Datum: the floor under the middle of a robot's wheel axle; y rearward, z up, in mm.
- Carries boards, lidar and cameras as one unit.
- Rests at z 184 on M6 rods at ±104, 50 and M4 pillars at ±86, ±195. A 24 mm rubber stop round each rod pushes up with 280 N.
- Boards lie on top: 160 x 130 round 0, 135 with eight M3 points, 100 x 70 round 0, -110 with four.
- Lidar feet, also on top: M4, 108 x 56 apart round the datum.
- Depth cameras: backs at ±62, -236, z 209, turned 28 degrees outward, M3 holes 40 apart.
- Docking camera: back at y -254, z 152, M3 holes 20 apart; its 3 mm lead leaves from the middle of its back.
- Axle caps at x ±86 to ±122, y ±20 are unscrewed from above.
- A 15 W fanless computer below, round 0, -178, needs air.
- Cables need tying points.
- 300 a year.

Most of these parts want one flat level and three cameras want upright faces, so I cut a 2 mm DC01 sheet by laser and fold three tabs from its front edge. Two 56 mm tabs, turned outward by 28 degrees, rise for the depth cameras, and a 30 mm tab goes down for the docking camera. One sheet fixes the cameras and the lidar to each other without brackets to adjust.

The plate is 190 mm wide. Ears reach out to x ±118 for the rods. The rods' screws clamp the sheet right where the rubber stops push, so the 280 N bends it over a few millimetres only. Between y -24 and 24 the edge steps in to x ±84, which opens a straight way down to the axle caps.

Twelve 4.2 mm holes take pressed-in board standoffs, and four larger ones clinch nuts for the lidar. Nine slots of 50 x 6 mm let the computer's heat out, and small slots along the edges take cable ties. The plate is zinc plated.

The model, in CadQuery:

```python
"""Equipment plate. Its underside is drawn at z = 0, which lies 184 above the floor; x and y are the robot's."""

import math

import cadquery as cq

SIDES = (1, -1)  # left and right
ENDS = (-1, 1)  # front and rear
BRACKET_T = 2
CLEARANCE = {3: 3.4, 4: 4.5, 5: 5.5, 6: 6.6, 8: 9}
CLINCH = {4: (5.4, 7.9, 2), 5: (6.4, 8.7, 2)}  # hole, body, height
FRAME_T = 4
BRIDGE_Z = 130
BRIDGE_TOP = BRIDGE_Z + FRAME_T
ROCKER_X = 104
ROD_Y = 50
LOWER_STANDOFF = 50
STANDOFF_X = 86
STANDOFF_Y = 195
SHELF_Z = BRIDGE_TOP + LOWER_STANDOFF
SHELF_W, SHELF_REAR, SHELF_NOTCH, SHELF_EAR = 190, 207, (84, 24), (118, 64)
TIE_SLOT, TIE_SLOT_X, TIE_SLOTS_Y = (6, 3), 89, (-170, -90, -45, 172)
VENT, VENT_PITCH, VENTS = (50, 6), 12, 9
COMPUTER_Y = -178
BOARD_INSET = 5
POWER_BOARD, POWER_BOARD_Y, PLUG_POSTS = (160, 130), 135, [(19, 44), (-75, 0), (75, 0), (4, 0)]
CONTROL_BOARD, CONTROL_BOARD_Y = (100, 70), -110
LIDAR_FOOT_HOLES = (108, 56)
WALL = 3
POCKET_START = (35, -277)
POCKET_ANGLE = 28
CAMERA, CAMERA_ALONG, CAMERA_Z, CAMERA_HOLES, CAMERA_TAB_W = (82, 20, 24), 43, 209, 40, 56
DOCK_Z = 152
DOCK_CASE = (30, 11)
DOCK_TAB_Y = -254


def grid(dx, dy, x=0, y=0):
    """The four corners of a hole pattern."""
    return [(x + i * dx / 2, y + j * dy / 2) for i in SIDES for j in ENDS]


def mirrored(points):
    return [(s * x, y) for s in SIDES for x, y in points]


def board_holes(size, y=0):
    """One in each corner; the power board has more, beside its plugs."""
    return grid(size[0] - 2 * BOARD_INSET, size[1] - 2 * BOARD_INSET, 0, y) + [(u, y + v) for u, v in PLUG_POSTS if size == POWER_BOARD]


def flange(root, out, toward, t, height, width):
    """A square flange: it leaves the sheet's middle plane at root, heading out, and ends height from that plane."""
    plane = cq.Plane(root, out, cq.Vector(*out).cross(cq.Vector(*toward)))
    return (
        cq.Workplane(plane)
        .moveTo(-1, -t / 2)
        .lineTo(0, -t / 2)
        .tangentArcPoint((2 * t, 2 * t))
        .lineTo(2 * t, height)
        .lineTo(t, height)
        .lineTo(t, 1.5 * t)
        .tangentArcPoint((-t, -t))
        .lineTo(-1, t / 2)
        .close()
        .extrude(width / 2, both=True)
    )


def camera_place(side):
    """The middle of a depth camera's front, just behind the wall of the robot's front cover, with z from the floor; it looks along its -y."""
    wall = cq.Location((side * POCKET_START[0], POCKET_START[1], CAMERA_Z), (0, 0, 1), side * POCKET_ANGLE)
    return wall * cq.Location((side * CAMERA_ALONG, WALL + 0.5, 0))


STANDOFFS = grid(2 * STANDOFF_X, 2 * STANDOFF_Y)
RODS = mirrored([(ROCKER_X, ROD_Y)])
BOARD_SCREWS = board_holes(POWER_BOARD, POWER_BOARD_Y) + board_holes(CONTROL_BOARD, CONTROL_BOARD_Y)

t, x, (notch_x, notch_y), (ear_x, ear_y) = BRACKET_T, SHELF_W / 2, SHELF_NOTCH, SHELF_EAR


def tab(s, along, back=0):
    """A point on the line where a camera's tab leaves the plate, or back from it."""
    return (camera_place(s) * cq.Location((s * along, CAMERA[1] + 2 * t + back, 0))).toTuple()[0][:2]


dock_x, dock_y = DOCK_CASE[0] / 2, DOCK_TAB_Y + 2 * t
half = [(x, SHELF_REAR), (x, ear_y), (ear_x, ear_y), (ear_x, notch_y), (notch_x, notch_y), (notch_x, -notch_y), (x, -notch_y), (x, -SHELF_REAR)]  # the notch opens the way to the axle cap
w = CAMERA_TAB_W / 2
half += [tab(1, w, 6), tab(1, w), tab(1, -w), tab(1, -w, 6)]
half += [(dock_x, half[-1][1]), (dock_x, dock_y)]
radii = [8, 8, 8, 8, 4, 4, 4, 8, 0, 0, 0, 0, 2, 0]

plate = cq.Workplane("XY").polyline(half + [(-u, v) for u, v in half[::-1]]).close().extrude(t)
for r in (8, 4, 2):
    corners = [p for p, radius in zip(half, radii) if radius == r]
    plate = (
        plate.edges("|Z")
        .filter(lambda e: any(math.dist((abs(e.Center().x), e.Center().y), p) < 0.01 for p in corners))
        .fillet(r)
    )

for s in SIDES:  # the depth cameras' tabs
    angle = math.radians(s * POCKET_ANGLE)
    out = (math.sin(angle), -math.cos(angle), 0)
    plate = plate.union(flange((*tab(s, 0), t / 2), out, (0, 0, 1), t, CAMERA_Z + 8 - SHELF_Z, CAMERA_TAB_W))
    holes = (
        cq.Location((0, 0, -SHELF_Z))
        * camera_place(s)
        * cq.Location((0, CAMERA[1], 0))
        * cq.Location((0, 0, 0), (1, 0, 0), 90)
    )
    plate = plate.cut(
        cq.Workplane(cq.Plane(holes))
        .rarray(CAMERA_HOLES, 1, 2, 1)
        .circle(CLEARANCE[3] / 2)
        .extrude(1.5 * t, both=True)
    )

plate = plate.union(flange((0, dock_y, t / 2), (0, -1, 0), (0, 0, -1), t, SHELF_Z - DOCK_Z + DOCK_CASE[0] / 2, DOCK_CASE[0]))
dock = cq.Workplane("XZ", origin=(0, DOCK_TAB_Y, DOCK_Z - SHELF_Z))
plate = plate.cut(dock.rarray(DOCK_CASE[0] - 10, 1, 2, 1).circle(CLEARANCE[3] / 2).extrude(-t))
plate = plate.cut(dock.circle(4).extrude(-t))

for places, d in ((RODS, CLEARANCE[6]), (STANDOFFS, CLEARANCE[4]), (BOARD_SCREWS, 4.2), (grid(*LIDAR_FOOT_HOLES), CLINCH[4][0])):
    plate = plate.cut(cq.Workplane("XY").pushPoints(places).circle(d / 2).extrude(t))
plate = plate.cut(  # for cable ties
    cq.Workplane("XY")
    .pushPoints(mirrored([(TIE_SLOT_X, y) for y in TIE_SLOTS_Y]))
    .slot2D(*TIE_SLOT, angle=90)
    .extrude(t)
)
plate = plate.cut(  # over the computer's fins
    cq.Workplane("XY", origin=(0, COMPUTER_Y, 0))
    .rarray(VENT_PITCH, 1, VENTS, 1)
    .slot2D(*VENT, angle=90)
    .extrude(t)
)

result = plate
```
